- Fixed contact face of one pole in a 2000 A air circuit breaker: ten sprung fingers land on it at every closing.
- It sits on the end of a copper bar, 60.3 wide and 19.05 high. Measure from the middle of that end face, in mm.
- Finger tips: silver tin oxide, 4.76 wide and 12 high. They stand at pitch 5 with one place left free in the middle, so the outermost centres are at ±25. From first touch to fully closed, they stay between 5.1 below and 7.3 above the middle.
- Each tip presses with about 55 N and rolls a little on its crown as it lands.
- A steel arc runner lies on the bar's top and curves up flush with the end face.
- Arcs are drawn at the upper part when the breaker opens, up to 80 kA.
- It must not weld to the tips.
- 6000 a year.

Bare copper would burn and weld where the arc is drawn, so the bar's end gets a facing of silver nickel. It conducts well, and as a different material from the silver tin oxide tips it is less ready to weld to them.

- **Width:** the ten tips span 50 + 4.76 = 54.8 mm. At 57 mm the pad reaches 1.1 mm past them on each side.
- **Height:** 16 mm, which leaves about 0.7 mm above the tips and 3 mm below them as they land and roll. It also stays 1.5 mm inside the bar's upper and lower edges.
- **Thickness:** 3 mm, as stock for the arc to wear away. How long that lasts needs a breaking test.
- **One piece:** a single pad under all ten tips needs one brazed joint, not ten.

A plain block with 1 mm corners is easily pressed from powder and fired to size. That wastes no silver, and each pad weighs about 2.7 cm³ × 10 g/cm³ = 27 g.

The part in build123d (millimetres):

```python
"""Contact pad."""

from build123d import *

PAD_T = 3


def rects(wide, high, *centres, radius=0):
    with BuildSketch() as flat:
        with Locations(*centres or [(0, 0)]):
            RectangleRounded(wide, high, radius) if radius else Rectangle(wide, high)
    return flat.sketch


def pad(axis, start, end, *sketches, draft=0, mode=Mode.ADD):
    """Extrudes sketches along an axis. They are drawn in (y, z) for X, (x, z) for Y and (x, y) for Z, and draft narrows them toward the end."""
    plane = {"X": Plane.YZ.offset(start), "Y": Plane.XZ.offset(-start), "Z": Plane.XY.offset(start)}[axis]
    way = Vector(*[(end - start) * (a == axis) for a in "XYZ"])
    faces = [plane * face for sketch in sketches for face in sketch.faces()]
    extrude([f if f.normal_at().dot(way) > 0 else -f for f in faces], amount=way.length, taper=draft, mode=mode)


def cut(axis, start, end, *sketches, draft=0):
    pad(axis, start, end, *sketches, draft=draft, mode=Mode.SUBTRACT)


def plate(thick, shapes, *holes):
    """A flat piece on z = 0."""
    with BuildPart() as piece:
        pad("Z", 0, thick, *shapes)
        if holes:
            cut("Z", 0, thick, *holes)
    return piece.part


result = plate(PAD_T, [rects(57, 16, radius=1)])
```
